- Holds a satellite reference station on its pole, together with a rear half that closes from behind.
- Z runs from the pole's axis toward the station, Y up the pole.
- Pole: 32 mm tube in a rubber sleeve, 2.2 thick and 104 long.
- The halves meet at Z 0 and are drawn together by four M5 x 40 socket bolts at X ±47, Y ±36. The nuts sit 10 mm behind Z 0.
- The station's arm bears on a flat at Z 32, from Y -27 to 42. Two 4.2 mm screws at X 0, Y 20 and -6 go into it from the clamp's side.
- Station: up to 0.7 kg, its centre 180 mm from the pole. It must neither sag nor turn in wind.
- Years of sun and rain, fitted by the owner.
- Quantity: 30,000 a year.

The station's weight gives 6.9 N x 0.18 m = 1.2 N m. Even if the upper screw took all of it about the arm's lower edge, 47 mm away, it would see 26 N. Stress is low, so sun and looks decide, and that means moulded ASA.

The half-round seat is 35.4 mm across. Between it and the 32 mm pole, 1.7 mm is left for a 2.2 mm sleeve, so the rubber is squeezed by about a fifth and grips. The halves close solidly on each other, so the bore sets that squeeze and the owner can't crush the tube.

The block is 120 x 104 mm, as long as the sleeve. It is cored from behind to 3 mm walls, with 2.4 mm ribs across. The seat is therefore no closed half-pipe: the edges of two end walls and three ribs grip the sleeve, on about 12 mm of its length in all.

Rubber with a modulus of some 3.5 N/mm², squeezed by a fifth, presses there with 0.7 N/mm². If the rear half grips alike, that makes 840 N on 1,200 mm² of pole. Wet, at a friction of 0.3, it holds 250 N along the pole, or 4 N m round it. So the station's 7 N won't make it sag. But a storm of 30 m/s pushes on about 0.02 m² of station with 11 N, which is 2 N m, and over the years the rubber may lose half its pressure. That leaves no reserve, so as drawn the clamp may turn in wind. Each half must get six more such ribs across the seat, clear of the arm's screws: they about double the grip. A trial in the wet with an aged sleeve must confirm it. Solid columns round the bolts take their pull, and the heads sink in wells that end at Z 22. A raised panel carries the arm. The mould's parting follows the half-round seat.

CAD program (FreeCAD, mm):

```python
"""Front clamp."""

import math
import FreeCAD as App
import Part
from FreeCAD import Vector

WALL = 3
CLAMP_Z, CLAMP_DEPTH, CLAMP_BOLT = -62, 32, (47, 36)
CLAMP_PLAN = (120, 104, 12)
BOLT_SEAT = 22
CLAMP_BORE = 35.4
ARM_SCREW_Z = (-42, -68)
BIG = (4.2, 3.4, 4.6, 9)
ROOT_R, THIN_ROOT_R, RIB_ROOT_R = 1.5, 1.2, 0.8
SIDES = (1, -1)  # left, right


def tan(angle):
    return math.tan(math.radians(angle))


def flipped(points):
    return [(p[0], -p[1], *p[2:]) for p in points]


def pairs(points):
    """Each place at its Y and at -Y: above and below the middle."""
    return [q for p in points for q in (p, *flipped([p]))]


def centred(length, width, r=0):
    return (-length / 2, length / 2, -width / 2, width / 2, r)


def outline(plan, z=0, grow=0):
    """A closed wire with rounded corners, moved outward by grow."""
    x0, x1, y0, y1, r = plan
    x0, x1, y0, y1 = x0 - grow, x1 + grow, y0 - grow, y1 + grow
    if not r:
        return Part.makePolygon([Vector(x, y, z) for x, y in ((x0, y0), (x1, y0), (x1, y1), (x0, y1), (x0, y0))])
    r += grow
    k = r * (1 - math.sqrt(0.5))
    runs = [
        [(x0, y0 + r), (x0 + k, y0 + k), (x0 + r, y0)],
        [(x1 - r, y0), (x1 - k, y0 + k), (x1, y0 + r)],
        [(x1, y1 - r), (x1 - k, y1 - k), (x1 - r, y1)],
        [(x0 + r, y1), (x0 + k, y1 - k), (x0, y1 - r)],
    ]
    runs = [[Vector(x, y, z) for x, y in run] for run in runs]
    edges = []
    for run, following in zip(runs, runs[1:] + runs[:1]):
        edges.append(Part.Arc(*run).toShape())
        edges.append(Part.makeLine(run[-1], following[0]))
    return Part.Wire(edges)


def ruled(wires):
    """A loft with straight sides; where they are flat, they are true planes."""
    def true(face):
        if any(isinstance(e.Curve, Part.Circle) for e in face.Edges):
            return face
        corners = [v.Point for v in face.OuterWire.OrderedVertexes]
        return Part.Face(Part.makePolygon(corners + corners[:1]))

    return Part.makeSolid(Part.makeShell([true(face) for face in Part.makeLoft(wires, True, True).Faces]))


def tiers(plan, *levels):
    """A ruled loft of one outline through levels (z, grow)."""
    return ruled([outline(plan, z, grow) for z, grow in levels])


def drafted(plan, z0, z1, draft=1, grow=0):
    """A prism that narrows from z0 toward z1."""
    return tiers(plan, (z0, grow), (z1, grow - abs(z1 - z0) * tan(draft)))


def edges_at(edges, z):
    return [edge for edge in edges if all(abs(v.Z - z) < 0.01 for v in edge.Vertexes)]


def rounded(solid, z, radius):
    """A solid with its edges at the height z rounded."""
    return solid.makeFillet(radius, edges_at(solid.Edges, z))


def cone(d, z0, z1, draft=1, at=(0, 0)):
    """A round pin or hole, d across at z0, that narrows toward z1."""
    base, axis, length = Vector(at[0], at[1], z0), Vector(0, 0, math.copysign(1, z1 - z0)), abs(z1 - z0)
    if not draft:
        return Part.makeCylinder(d / 2, length, base, axis)
    return Part.makeCone(d / 2, d / 2 - length * tan(draft), length, base, axis)


def rod(d, z0, z1, at=(0, 0)):
    return cone(d, z0, z1, 0, at)


def rib(x, y, thick, z0, z1, draft=0.6):
    """A rib from -x to x at the height y, thick at its root z0."""
    return drafted((-x, x, y - thick / 2, y + thick / 2, 0), z0, z1, draft)


def along_y(d, y0, y1):
    return rod(d, y0, y1).rotated(Vector(0, 0, 0), Vector(1, 0, 0), -90)


def clamp_bolts():
    return pairs([(s * CLAMP_BOLT[0], CLAMP_BOLT[1]) for s in SIDES])


def clamp_half(plate, depth):
    """Half of the station's clamp: Z from the pole's axis outward, Y up. The bolts draw the halves solid together round the rubber sleeve."""
    plan = centred(*CLAMP_PLAN)

    room = rounded(drafted(plan, -0.5, plate - WALL, 1, -WALL), plate - WALL, ROOT_R)
    room = room.fuse(rounded(drafted(centred(58, 86, 4), plate - WALL - 1, depth - WALL, 10), depth - WALL, THIN_ROOT_R))
    room = room.removeSplitter()
    ribs = [*pairs([(62, CLAMP_BOLT[1])]), (31, 7)]
    room = room.cut([rib(x, y, 2.4, depth, -1) for x, y in ribs])
    # the ribs' roots on the floor and on the side walls, not the free ends of the short rib
    roots = [
        e for e in room.Edges
        if any(all(abs(v.Y - y) < 1.25 for v in e.Vertexes) for x, y in ribs)
        and (e.CenterOfMass.z > plate - WALL - 2 or abs(e.CenterOfMass.x) > 50)
    ]
    room = room.makeFillet(RIB_ROOT_R, roots)
    room = room.cut([cone(14, -1, plate - 2, -1, at) for at in clamp_bolts()])

    p = tiers(plan, (0, 0), (plate - WALL, -plate * tan(1)), (plate, -2))
    p = p.fuse(drafted(centred(65, 93, 7), plate - 1, depth, 10)).removeSplitter()
    # the foot of the raised middle, inside the plate's own rim
    foot = [e for e in edges_at(p.Edges, plate) if abs(e.CenterOfMass.x) < 33 and abs(e.CenterOfMass.y) < 47]
    p = p.makeFillet(ROOT_R, foot)
    p = p.cut(room)
    return p.cut(along_y(CLAMP_BORE, -60, 60))


p = clamp_half(CLAMP_DEPTH - 3, CLAMP_DEPTH)
for at in clamp_bolts():
    p = p.cut(cone(10, BOLT_SEAT, CLAMP_DEPTH, -1, at))
    p = p.cut(cone(5.5, BOLT_SEAT + 1, -0.5, -1, at))
p = p.cut([rod(BIG[2], CLAMP_DEPTH - 5, CLAMP_DEPTH + 1, (0, z - CLAMP_Z)) for z in ARM_SCREW_Z])

result = p
Part.show(result)
```
